A floor scanner's sealed case has two sockets at one end, for data and for 24 V. This piece carries them and closes the openings behind them.

- Datum: the case's flat end face; y from its middle, z from its underside.
- Network socket at y = 35, z = 31: M20 x 1.5 shank 6 mm long, flange 24 mm across.
- Power socket at y = 35, z = 68: M12 x 1.5 shank 6 mm long, 15 mm hexagon.
- Their leads pass through 17 mm holes in the case.
- The case has M3 threads, 6 mm deep, at y = 40, z = 50 and 88.
- A rubber gasket, 1 mm thick, lies between.
- Cooling grooves, 2.5 mm wide and 10 mm apart from z = 25 to 105, run out in the end face at y = 23.9. The face's edge is rounded from y = 49.5 on.
- Room: y = 20 to 53, z = 10 to 130.
- The network plug is pushed in and pulled by hand; the power plug has an M12 x 1 ring, screwed on by hand. Dust must stay out. One a year.

With both sockets on one removable plate, their leads can be fitted on the bench and the whole set screwed on. The plate is laser-cut from 6061, then drilled, tapped and painted.

It is 6 mm thick to match the sockets' shanks, which gives a 1.5 mm pitch four full turns. That also keeps it stiff over the gasket. The outline is 30 x 118 mm, from z = 12 to the top of the case.

The two M3 screws are countersunk, so their heads stay out of the way of the plugs. The nearer one clears the network socket's flange by 4.3 mm.

Both screws lie above the network socket, so below it only the plate's stiffness presses the gasket. Beside that socket the case's grooves also reach 1.9 mm under the plate's edge, which leaves a seal only 1.7 mm wide. That end is the one to test for dust.

The model, in CadQuery:

```python
"""Connector cap. x runs along the case's y, y along its z; z = 0 is the plate's back, which lies on the gasket."""

import cadquery as cq

NET_THREAD = 20
POWER_THREAD = 12
ROAD = (179, 107, 130)
CAP, CAP_Y, CAP_SCREWS, PORT_Y, CAP_PORT_ZS = (6, 30, 118), 37, ((40, 50), (40, 88)), 35, (31, 68)
CLEAR = {2.5: 2.9, 3: 3.4, 4: 4.5, 5: 5.5, 6: 6.6, 8: 9, 10: 11, 12: 13}


def sunk(body, d, spots):
    """Holes for ISO 10642 countersunk screws."""
    top = body.faces(">Z").workplane(origin=(0, 0, 0))
    return top.pushPoints(spots).cskHole(CLEAR[d], 2 * 1.12 * d, 90)


part = (
    cq.Workplane("XY")
    .center(CAP_Y, ROAD[2] - CAP[2] / 2)
    .rect(*CAP[1:])
    .extrude(CAP[0])
    .edges("|Z")
    .fillet(3)
)
for d, z in zip((NET_THREAD, POWER_THREAD), CAP_PORT_ZS):
    part = part.faces(">Z").workplane(origin=(0, 0, 0)).pushPoints([(PORT_Y, z)]).hole(d)
part = sunk(part, 3, CAP_SCREWS)

result = part
```
